We need the barrel on which a motorcycle's centre stand swings, 20,000 a year. It turns on a greased 17 mm steel shaft between two frame lugs and must be 88 mm long, end play already taken off. Play on the diameter should be 0.1 to 0.4 mm along the whole bore.

Two steel legs meet it, with centre lines that cross its axis 18 mm either side of the middle and splay outward by 20 degrees. Legs and stop plate are both shaped to seat on a 22 mm round. They are joined to it with heat, which will pull it out of true.

When the motorcycle drops onto its stop, the shaft presses on the barrel with about 6 kN. It swings a few times a day, in road dirt and salt, and the finished stand must look bright.

The seats fix the outside at 22 mm, so the choices are the bore and when to make it. I use S355 tube, 22 × 3, sawn, faced to 88 mm and chamfered 0.5 mm round the outside at both ends.

Its 16 mm raw bore leaves 0.65 mm a side. After welding, that stock is drilled and reamed away right through to 17.30 mm, which removes the distortion. Only then are the mouths chamfered 0.5 mm inside, as the reamer would take an earlier chamfer away. Nickel and chrome, 25 µm thick, reach only the mouths and bring them to 17.25 mm. Play is 0.25 mm there and 0.30 mm in the bare middle, within the limits along the whole bore. An undersize 11/16 inch reamer, cutting 17.44 mm, would leave 0.39 mm at the mouths but 0.44 mm in the middle, which misses the limit by 0.04 mm, so the reamer is ground to 17.30 mm instead.

There is no liner. Spread over the bore, 6,000 N / (17.30 × 88) is 3.9 MPa, low for greased steel that swings a few times a day, though the tighter mouths take more than their share.

The model, in CadQuery:

```python
"""Pivot tube."""

import cadquery as cq

PIVOT_D, PIVOT_L, PIVOT_CHAMFER = 22, 88, 0.5
PIVOT_BORE = 17.3  # reamed right through after welding; leaves 0.25 of play at the plated mouths, 0.30 in the bare middle

tube = (
    cq.Workplane("XY")
    .cylinder(PIVOT_L, PIVOT_D / 2)
    .faces(">Z")
    .workplane()
    .hole(PIVOT_BORE)
    .edges("%CIRCLE")
    .chamfer(PIVOT_CHAMFER)
)

result = tube
```
